After welding, a gripper stops over the sorter and lets the contact go. I need the passage that leads it down through the table.

Heights are from the table's top, and everything is centred on one vertical axis. The contact hangs with its underside at +180 mm. It is 28 x 10 x 8 mm, weighs 3.7 g and is still hot. The table is 20 mm thick, with a 64 mm square opening whose corners have 7 mm radii. Right under it, at -20 mm, lies the sorter's 4 mm stainless top plate. That has a 56 mm square hole with 2 mm corner radii.

Sensor leads cross nearby, the lowest at +143 mm. The gripper's carriage passes 40 mm from the axis on one side. The contact may tumble but must never jam. 40 a year.

Square stainless tube is nearly the whole part. A 60 x 60 x 2 mm section in 304 has a 56 mm bore that matches the hole below, so there is no ledge for a contact to land on. Hot copper doesn't harm it, and it welds to the sorter's stainless plate.

Corner to corner a contact measures about 31 mm. It can't bridge a 56 mm bore, however it tumbles.

The tube is sawn to 160 mm. It stands on the sorter's plate at -20 mm and ends at +140 mm, just under the lowest sensor lead. The contact then falls only 40 mm before it is inside.

Outside, the tube has 2 mm to each side of the table's opening and 10 mm to the carriage. Its 4 mm corner radii clear the opening's rounded corners. It needs no holes and no bends.

The model, in FreeCAD:

```python
"""Drop tube, built around its middle, which stands 60 mm above the table's top. Heights below count from the floor, with the table's top at 740."""

import FreeCAD as App
import Part
from FreeCAD import Vector

MID_Z = 720
DROP_W = 60
DROP_WALL = 2
DROP_TUBE = (DROP_W, DROP_W, 880 - MID_Z)


def rounded_bar(width, height, length, radius):
    bar = Part.makeBox(width, height, length, Vector(-width / 2, -height / 2, -length / 2))
    corners = [e for e in bar.Edges if e.BoundBox.ZLength > length / 2]
    return bar.makeFillet(radius, corners)


def square_tube(width, height, length):
    outside = rounded_bar(width, height, length, 2 * DROP_WALL)
    inside = rounded_bar(width - 2 * DROP_WALL, height - 2 * DROP_WALL, length, DROP_WALL)
    return outside.cut(inside)


result = square_tube(*DROP_TUBE)
Part.show(result)
```
